- Carries the free outer ends of four tendon spools that stand in a column in a robot hand's forearm.
- Datum: z = 0 at the forearm's base; y = 0 at the servo horns' faces, outward positive.
- Spool axes at z = 19.5, 41, 62.5 and 84. Each spool ends at y = 10.4 and holds a ball bearing, bore 4, outside 8, from y = 7.2 to 10.2. The bearing must keep 0.2 of end play.
- Foot: a notch in the base, 10.2 wide, z = 0 to 9, with its floor at y = 7.4. An M3 nut waits behind it at z = 5.
- Top: the wrist housing begins at z = 109, but for a ledge that hangs behind the holder from z = 105, with its face at y = 10.3. A cover's inner face lies at y = 13.4.
- Load: up to 75 N on each bearing, toward the wrist.
- Needed: 800 a year.

Between the spools' ends and the cover there are only 3 mm, so the bar is 2.5 thick and starts 0.3 off the spools. In PLA it would be some twenty times softer. It is milled from 6061-T6 flat bar, 10 wide and 108 long.

Four pegs of 3.97 slide into the bearings. Each stands behind a 5 mm collar, 0.3 high, that faces only the inner ring and leaves the 0.2 of end play. At the peg's root, 75 N × 1.7 mm / 6.1 mm³ = 21 MPa, far below the alloy's yield.

The foot is thickened to 5.8 and stands on the notch's floor, which sets the pegs' depth. One countersunk M3 hole at z = 5 keeps the head flush under the cover. All pegs and the foot are cut in one set-up, so their spacing doesn't depend on reclamping; the second cuts the back and the countersinks. Chamfers of 0.3 lead the pegs in.

A second countersunk M3 hole, at z = 104, ties the bar's top to the wrist housing, because the foot alone is not enough. The spools pull 3.25 mm inside the bar's middle, so each peg bends it with 75 N × 3.25 mm = 244 N mm; with a free top, all four together would bow it outward by 3.3 mm, where the cover leaves 0.2. The upper screw holds the top against 4 × 244 N mm / 99 mm = 10 N. Held at both ends, the bar bows by less than 0.1.

This asks a change of the wrist housing's designer: behind each bar, the ledge grows into a boss 10 wide and 7 deep, from z = 99 up, with its face at y = 10.7. It takes an M3×8 screw at z = 104, and its nut lies 2.4 behind the face. The tendons pass on both sides of it. Without that boss the bar's top stays free.

The model, in build123d:

```python
"""Spool holder."""

from functools import cache
from build123d import *

BEARING = (4, 8, 3)  # MR84ZZ: bore, outside, width
M3_HOLE = 3.4
M3_SINK = 6.8  # for ISO 10642
SEAM_Z = 109
BASE_Z = 9
ROW_PITCH = 21.5
ROW_Z = [19.5 + ROW_PITCH * k for k in range(4)]
HOLDER_W, HOLDER_T, HOLDER_GAP, HOLDER_Z, HOLDER_SCREW_Z = 10, 2.5, 0.3, (0.5, SEAM_Z - 0.5), 5
HOLDER_TOP_SCREW_Z = SEAM_Z - 5  # into the wrist housing's boss; it keeps the bar from bowing into the cover
HOLDER_FOOT = BEARING[2] + HOLDER_GAP
COLLAR_D = 5
ADD = Mode.ADD
CUT = Mode.SUBTRACT
LOW = (Align.CENTER, Align.CENTER, Align.MIN)


def block(xs, ys, zs, mode=ADD):
    """A box between two values on each axis."""
    with Locations((min(xs), min(ys), min(zs))):
        Box(*(abs(b - a) for a, b in (xs, ys, zs)), align=Align.MIN, mode=mode)


def sunk_hole(way, depth):
    """The hole of a countersunk M3 screw that goes in along way."""
    r, rim = M3_HOLE / 2, M3_SINK / 2
    profile = Plane.XZ * outline([(0, 0), (rim, 0), (r, rim - r), (r, depth), (0, depth)]).face()
    add(Solid.revolve(profile, 360, Axis.Z).moved(Plane((0, 0, 0), z_dir=way).location), mode=CUT)


def outline(points=(), discs=(), blends=None):
    """A sketch of one polygon and of discs (u, v, radius); blends: the radii of its corners, by their numbers."""
    with BuildSketch() as sketch:
        if points:
            turn = sum(a[0] * b[1] - a[1] * b[0] for a, b in zip(points, [*points[1:], points[0]]))
            Polygon(*(points if turn > 0 else points[::-1]), align=None)
        for k, r in (blends or {}).items():
            fillet(sketch.vertices().sort_by_distance(points[k])[0], r)
        for u, v, r in discs:
            with Locations((u, v)):
                Circle(r)
    return sketch.sketch


HOLDER_PEG_D, HOLDER_PEG_L, HOLDER_FOOT_END = BEARING[0] - 0.03, HOLDER_FOOT - 0.3, BASE_Z - 0.2


@cache
def make_spool_holder():
    # Lying flat: x along the forearm, pegs up
    top = HOLDER_T + HOLDER_FOOT
    with BuildPart() as part:
        block(HOLDER_Z, (-HOLDER_W / 2, HOLDER_W / 2), (0, HOLDER_T))
        block((HOLDER_Z[0], HOLDER_FOOT_END), (-HOLDER_W / 2, HOLDER_W / 2), (HOLDER_T, top))
        with Locations([(z, 0, HOLDER_T) for z in ROW_Z]):
            Cylinder(COLLAR_D / 2, HOLDER_GAP, align=LOW)
            Cylinder(HOLDER_PEG_D / 2, HOLDER_PEG_L, align=LOW)
        chamfer(part.edges().filter_by(GeomType.CIRCLE).group_by(Axis.Z)[-1], 0.3)
        with Locations((HOLDER_SCREW_Z, 0, 0), (HOLDER_TOP_SCREW_Z, 0, 0)):
            sunk_hole((0, 0, 1), top)
    return part.part


result = make_spool_holder()
```
